This screw works a hook that grips a busbar from behind. Turned one way it draws the hook forward to clamp; turned back it must push the hook open, so it has to stay captive.

Distances run forward from the copper foot that lies on the bar.
- Thrust plate, screwed to the foot: 0 to 3 mm, with a 6.2 mm hole countersunk to 10 mm on the foot's side.
- Two conical washers on the plate: bore 6.4 mm, together 4 mm high, 3 mm if pressed flat. They give up to 0.7 mm in use.
- Hook: arm 9 mm thick, tapped M10 x 1.5. It lies at 7 to 16 mm when open and travels 8 mm forward.
- Chassis floor at 24 mm, with a window through which the fitter puts a long 5 mm hex key.
- Tightened to 8 Nm, which gives 4 kN, or 7.2 kN if the thread runs easily. It stays tight for years in a warm, dry board.
- Three per holder, 12,000 a year.

Because it must push and pull, the screw has a shoulder for clamping and a pin for opening. The M10 body ends in a shoulder that presses the washers. A 6 mm pin goes on through washers and plate and is spun over in the countersink, where it can still turn.

The pin is 6.1 mm long once spun over. It is headed straight and 6.5 mm long, which gives the metal for the rivet. At rest its end is 0.9 mm short of the foot, so it does not touch when the washers give 0.7 mm.

The thread is 16 mm long. With the hook at the end of its 8 mm travel, 8 mm of thread is still engaged, and the front end stays 1 mm behind the chassis floor.

There is no head, since the hook has to run along the whole thread. A 5 mm socket, 6 mm deep, takes the key. It leaves about 36 mm² of section: 7,200 / 36 = 200 MPa of compression, which suits a bolt steel.

At 12,000 a year I have it cold-headed with a rolled thread, then zinc-coated. The steel also lets the pin spread cold.

CAD program (FreeCAD, mm):

```python
"""Clamp screw. Captive in the thrust plate, it drives the hook open as well as shut; its rivet lies low enough for the springs' travel.

z = 0 is the shoulder, 7 mm in front of the foot at rest, and z runs forward. The pin is drawn spun over.
"""

import math

import FreeCAD as App
import Part
from FreeCAD import Vector

CLAMP_SCREW_D = 10
CLAMP_SCREW_L = 16
CLAMP_KEY = 5
CLAMP_SOCKET = 6
CLAMP_PIN = 6
DISC_T = 1.5
THRUST_T = 3
POINT = 0.075  # chamfer of a screw's ends, in diameters


def shape(*corners):
    """A polygon in x and z by its corners."""
    points = [Vector(x, 0, z) for x, z in corners]
    return Part.Face(Part.makePolygon(points + points[:1]))


def key_socket(z, across, depth):
    radius = across / 2 / math.cos(math.radians(30))
    corners = [
        Vector(radius * math.cos(math.radians(60 * i)), radius * math.sin(math.radians(60 * i)), z)
        for i in range(6)
    ]
    hexagon = Part.Face(Part.makePolygon(corners + corners[:1]))
    return hexagon.extrude(Vector(0, 0, -depth))


d = CLAMP_SCREW_D
length = CLAMP_SCREW_L
key = CLAMP_KEY
socket = CLAMP_SOCKET
pin_d = CLAMP_PIN
pin_l = 2 * DISC_T + THRUST_T + 0.1
rivet = 1

r, head = pin_d / 2, pin_d / 2 + rivet
point = POINT * d
pin = [(0, -pin_l), (head, -pin_l), (r, rivet - pin_l)]
profile = shape(
    *pin,
    (r, 0),
    (d / 2 - point, 0),
    (d / 2, point),
    (d / 2, length - point),
    (d / 2 - point, length),
    (0, length),
)
screw = profile.revolve(Vector(0, 0, 0), Vector(0, 0, 1), 360)
screw = screw.cut(key_socket(length, key, socket))

result = screw
Part.show(result)
```
